An 850 W helium compressor for rooms up to 30 °C has no cooling water, so fins on its gas and oil tubes must pass most of that heat to about 4 m³/min of fan air; a smaller set on the compressor itself takes the rest. Twelve copper tubes run upright in two rows 24 mm apart, six to a row at 32 mm pitch, and are slid in at 7.5 mm and then expanded to 8 mm. The stack fills the 193.4 mm between two end plates and a shroud opening 220 mm wide; from the centre between the rows, the shroud ends 26.5 mm upstream and the compressor's fins begin 39 mm downstream, and we need 300 stacks a year.

Air takes up heat poorly, so the design is mostly a matter of surface. Seventy plates of 220 × 52 mm, less their holes, give 70 × 2 × 0.01085 = 1.5 m². The twelve tubes alone would offer about 0.06 m² over the same height.

The plates are 1050 aluminium, which conducts well and is soft enough to draw. They are only 0.2 mm thick, so they take little of the air's path: at 2.8 mm pitch, 2.6 mm stays open between them.

A fin press punches each hole and draws a collar round it. The collars reach to the next plate, so they set the pitch without spacers and give each tube contact along its whole length in the stack. Their bore is 7.9 mm. That leaves 0.4 mm of play to slide a tube through seventy plates, and the expanded tube then stretches every collar by 0.1 mm and stays tight.

At 52 mm deep, the stack leaves 13 mm before the compressor's fins, where the air can spread.

The part in FreeCAD (millimetres):

```python
"""Cooler fins."""

import FreeCAD as App
import Part
from FreeCAD import Vector

COOLER = (220, 52)
FIN_T = 0.2
FIN_PITCH = 2.8
FIN_COUNT = 70
COIL_D = 8
COIL_PITCH = 32
ROW_GAP = 24
COIL_HOLE = COIL_D - 0.1
COIL_XS = [COIL_PITCH * (k - 2.5) for k in range(6)]
COIL_HOLES = [(x, y) for y in (-ROW_GAP / 2, ROW_GAP / 2) for x in COIL_XS]


def rod(d, z0, z1):
    return Part.makeCylinder(d / 2, z1 - z0, Vector(0, 0, z0))


def slab(size, z0, z1):
    return Part.makeBox(size[0], size[1], z1 - z0, Vector(-size[0] / 2, -size[1] / 2, z0))


size = COOLER
t = FIN_T
pitch = FIN_PITCH
count = FIN_COUNT
d = COIL_HOLE
places = COIL_HOLES

height = (count - 1) * pitch + t
plates = [slab(size, k * pitch, k * pitch + t) for k in range(count)]
collars = [rod(d + 2 * t, 0, height).translated(Vector(x, y, 0)) for x, y in places]
bores = [rod(d, 0, height).translated(Vector(x, y, 0)) for x, y in places]

fins = plates[0].multiFuse(plates[1:] + collars).removeSplitter()
fins = fins.cut(Part.makeCompound(bores))

result = fins
Part.show(result)
```
